A hydraulic strut locks the lifting link of an overhead arm. Please design the lug that ties the strut's front end to the link.

The link is a 76.1 mm steel tube, and the strut's pin lies 60 below its axis, square to the centre plane. The strut comes from the rear, at 6 to 11 degrees to the link. Its fork has a 14 mm slot that is open to 28 from the pin, and a 16 mm pin that runs in a wrapped bush of 18 outside and 12 long. The strut can pull or push with 20 kN, suddenly, when air or load is lost. Forward of the pin there is 150 mm of free tube. One per arm, 150 a year, indoors.

The force runs almost along the tube but 22 mm below its skin, so it tries to peel the lug off as well as shear it. A long base answers that better than a thick one. I cut the lug from 12 mm S355 plate by laser and weld it along the tube's underside: 120 mm of base, of which 100 is a tail ahead of the pin that tapers to a 5 mm tip.

Twelve millimetres fits the bush and leaves 1 mm on each side in the fork. The eye has a radius of 20, which clears the slot's floor by 8. Across the 18 mm hole it keeps 22 x 12 = 264 mm2, or 76 MPa at 20 kN. The bush bears on the bore with 20,000 / (18 x 12) = 93 MPa. The hole is bored after cutting, because a pressed bush needs a truer bore than the laser leaves.

CAD program (OpenSCAD, mm):

```openscad
// Lock lug. Hangs under the upper link, with its eye at the origin and its tail toward the front.

$fn = 96;

TUBE_D = 76.1;
LOCK_UNDER = 60;
FORK_BUSH = 18;
EYE_T = 12;
EYE_R = 20;
LOCK_LUG_TAIL = 100;
LOCK_LUG_TIP = 5;
eps = 0.01;

base = LOCK_UNDER - TUBE_D / 2;
tip = [-LOCK_LUG_TAIL, base - LOCK_LUG_TIP];

module lug() {
    difference() {
        linear_extrude(EYE_T)
            hull() {
                circle(r = EYE_R);
                polygon([[EYE_R, base], [-LOCK_LUG_TAIL, base], tip]);
            }
        translate([0, 0, -eps])
            cylinder(d = FORK_BUSH, h = EYE_T + 2 * eps);
    }
}

lug();
```
